The top of this toy robot is its only button and also its lamp; design that piece. Heights are in mm above the floor, on the body's axis.

It rises through a 41.8 mm round opening in the shell. The opening's collar runs from 58.6 to 61.7, and its underside must hold the piece in. Inside, the room is 46 mm across above 54.6.

Below lies the main board, top face at 51, with coloured lamps. In its middle is a 6.6 mm wide switch of 2.5 N. Its plunger stands at 56 when free. This piece holds it 0.6 down, at 55.4; from there it makes after 0.7 and bottoms after 0.9. A rubber pad, 5 mm across and 3 thick, is glued to this piece and rests on the plunger.

Children slap it: 110 N on top must bypass the switch. The board is backed for this on a ring 10 to 12 mm across. A press at the edge must still switch. The whole top may reach 80. We build 20,000 a year.

Light and blows both pass through this piece, so it is milky polycarbonate, which diffuses the lamps and is tough. It is injection moulded in a straight pull and gated at the flange, where the shell hides the mark.

The body is 41.2 mm across, 0.3 mm clear of the collar a side, with 1.8 mm walls and a 4.8 mm edge radius. A 44.6 mm flange holds it under the collar.

A hollow stem ends at 58.4 and presses the switch through the pad. Round it a tube, 12 mm outside and 10 mm inside, ends 1.6 mm above the board. It lands there and carries the 110 N at 110 / 34.6 mm² = 3.2 MPa. The pad takes up the travel past the switch's own 0.9 mm.

Pressed at its edge, the cap pivots on the far side of the flange. The stem then sinks 1.6 × 22.3 / 28.3 = 1.26 mm, and the switch needs 0.7 mm.

The part in build123d (millimetres):

```python
"""Cap."""

from math import radians, tan
from build123d import *

DRAFT = 0.6
LEAD = 0.3  # chamfer at the closed end of the stop tube's bore
COLLAR_Z = 58.6
CAP_R, CAP_Z, CAP_FILLET = 20.6, 72.7, 4.8
CAP_WALL = 1.8
CAP_FLANGE_R = 22.3
CAP_FLANGE_T = 1.2
CAP_STEM_D, CAP_STEM_BORE, CAP_STEM_FILLET = 5.2, 2.4, 0.6
CAP_STOP_D, CAP_STOP_BORE, CAP_TRAVEL = 12, 10, 1.6  # a tube round the switch that lands on the board where it is backed
BUTTON_PAD_T = 3
BOARD_T = 1
BOARD_Z = 50
BUTTON_H = 5
BUTTON_PRELOAD = 0.6  # takes up the scatter between board and cap, and the travel that a press on the cap's edge loses
BOARD_TOP = BOARD_Z + BOARD_T
PLUNGER_TOP = BOARD_TOP + BUTTON_H - BUTTON_PRELOAD


def lean_out(height, angle=DRAFT):
    return abs(height) * tan(radians(angle))


def turned(*points):
    """A body of revolution about z, from (r, z) corners."""
    with BuildPart() as body:
        with BuildSketch(Plane.XZ):
            Polygon(*points, align=None)
        revolve(axis=Axis.Z)
    return body.part


def peg(d, tip, root, lead=0, draft=DRAFT):
    """A drafted boss or core pin, d across at its tip."""
    nose = [(d / 2 - lead, tip), (d / 2, tip + (lead if root > tip else -lead))] if lead else [(d / 2, tip)]
    return turned((0, tip), *nose, (d / 2 + lean_out(root - tip, draft), root), (0, root))


flange_z = COLLAR_Z - CAP_FLANGE_T
with BuildPart() as cap:
    with BuildSketch(Plane.XZ) as outline:
        Polygon((0, flange_z), (CAP_FLANGE_R, flange_z), (CAP_FLANGE_R, COLLAR_Z), (CAP_R, COLLAR_Z), (CAP_R - lean_out(CAP_Z - COLLAR_Z), CAP_Z), (0, CAP_Z), align=None)
        fillet(outline.vertices().group_by(Axis.Y)[-1].sort_by(Axis.X)[-1], CAP_FILLET)
    revolve(axis=Axis.Z)
    with BuildSketch(Plane.XZ) as room:
        Polygon((0, flange_z), (CAP_R - CAP_WALL, flange_z), (CAP_R - CAP_WALL - lean_out(CAP_Z - COLLAR_Z), CAP_Z - CAP_WALL), (0, CAP_Z - CAP_WALL), align=None)
        fillet(room.vertices().group_by(Axis.Y)[-1].sort_by(Axis.X)[-1], CAP_FILLET - CAP_WALL)
    revolve(axis=Axis.Z, mode=Mode.SUBTRACT)
    # stop tube, which takes a slap or a fall past the switch
    tip, root = BOARD_TOP + CAP_TRAVEL, CAP_Z - CAP_WALL
    add(peg(CAP_STOP_D, tip, root))
    fillet(cap.edges(Select.LAST).filter_by(GeomType.CIRCLE).sort_by(Axis.Z)[-1], CAP_STEM_FILLET)
    add(peg(CAP_STOP_BORE - 2 * lean_out(root - tip), root, tip, LEAD), mode=Mode.SUBTRACT)
    # hollow stem that presses the switch through the rubber pad
    tip = PLUNGER_TOP + BUTTON_PAD_T
    add(peg(CAP_STEM_D, tip, root))
    fillet(cap.edges(Select.LAST).filter_by(GeomType.CIRCLE).sort_by(Axis.Z)[-1], CAP_STEM_FILLET)
    add(peg(CAP_STEM_BORE - 2 * lean_out(root - tip), root, tip), mode=Mode.SUBTRACT)

result = cap.part
```
